The rear half of a bench instrument needs a removable cover on its right side, 400 a year.

- Datum: the instrument's side plane, the bulkhead's front face and the underside of the floor plate. Distances run inboard, back and up.
- Floor plate: M3 threads 21 mm inboard, 44 and 174 mm back, reached from below. Its side wall stands 10 mm inboard and is 33.5 mm high.
- Bulkhead: M3 threads 9.2 mm inboard, 161, 269 and 377 mm up, reached from the front.
- Rear: an M3 screw comes forward from the rear panel through a spacer that ends 204 mm back; 9 mm inboard, 390 mm up. The cover holds its thread.
- The top cover's hem begins 405.8 mm up.
- The cover is leaned on and wiped with solvent, and should add little to the mass.

A folded pan in 1 mm DC01, powder-coated, closes the side, and its four flanges give the stiffness that thin sheet lacks. It is laser-cut and bent, with no tool to pay for. The panel is 205 x 406 mm and ends 0.8 mm below the top cover's hem.

The bottom flange goes under the floor plate. It is 27 mm wide, which leaves 6 mm of metal beyond the screws' centres. The front flange lies on the bulkhead's face. It is 13.5 mm wide and starts 35 mm up, because lower down it would run into the floor plate's side wall.

The rear flange, 14 mm wide, meets the spacer. The screw comes from outside, so a pressed-in M3 nut holds the thread that 1 mm of sheet can't. The top edge is turned in by 8 mm. Clearance holes are 3.6 mm to take up folding errors.

CAD program (OpenSCAD, mm):

```openscad
// Right cover, in its place in the instrument: x runs right from the middle, y back from the front, z up from the bench.
// The brief's datum is at [HALF, BULKHEAD, FLOOR], and its inboard is -x.

$fn = 96;

HALF = 140;
DEPTH = 560;
SKIN = 1;
FLOOR = 10;
SKIRT = 44;
EAVE = 415;
CLINCH_HOLE = 4.2;
BULKHEAD = 356;
COVER_SCREWS = [for (z = [171, 279, 387]) [130.8, BULKHEAD - SKIN, z]];  // into the bulkhead's threads
SILL_SCREWS = [for (y = [400, 530]) [119, y, FLOOR - SKIN]];
TIE_SCREWS = [[131, DEPTH - SKIN, 400]];  // hold the side covers' rear corners

front = BULKHEAD - SKIN;
low = FLOOR - SKIN;
eps = 0.01;

// Holes that start at the given places and run along turn's z.
module drill(places, turn, d, depth = 8) {
    for (p = places)
        translate(p) rotate(turn) translate([0, 0, -eps])
            cylinder(d = d, h = depth + eps);
}

// Flange along x, bent up from the sheet at inner radius t; the sheet lies toward +y.
module flange(length, height, t) {
    rotate([90, 0, 90]) linear_extrude(length)
        intersection() {
            square([3 * t, height]);
            difference() {
                offset(r = 2 * t) translate([2 * t, 2 * t]) square(height);
                offset(r = t) translate([2 * t, 2 * t]) square(height);
            }
        }
}

// Sheet t thick on a rectangle, with a flange (height, in from its start, in from its end)
// bent up on each edge, counterclockwise from the edge on the x axis.
module pan(size, t, flanges) {
    corners = [[0, 0], [size.x, 0], size, [0, size.y]];
    translate([2 * t, 2 * t, 0])
        cube([size.x - 4 * t, size.y - 4 * t, t]);
    for (i = [0 : 3]) {
        f = flanges[i];
        translate(corners[i]) rotate(90 * i) translate([f[1], 0, 0])
            flange(size[i % 2] - f[1] - f[2], f[0], t);
    }
}

difference() {
    translate([HALF, front, low]) rotate([0, -90, 0])
        pan([EAVE - low, DEPTH - front], SKIN, [
            [13.5, SKIRT + 1 - low, 2.5],  // front
            [8, 24, 3],                    // top
            [14, 3, 3],                    // rear
            [27, 14, 3]                    // bottom
        ]);
    drill(COVER_SCREWS, [-90, 0, 0], 3.6);
    drill(SILL_SCREWS, [0, 0, 0], 3.6);
    drill(TIE_SCREWS, [-90, 0, 0], CLINCH_HOLE, 3);
}
```
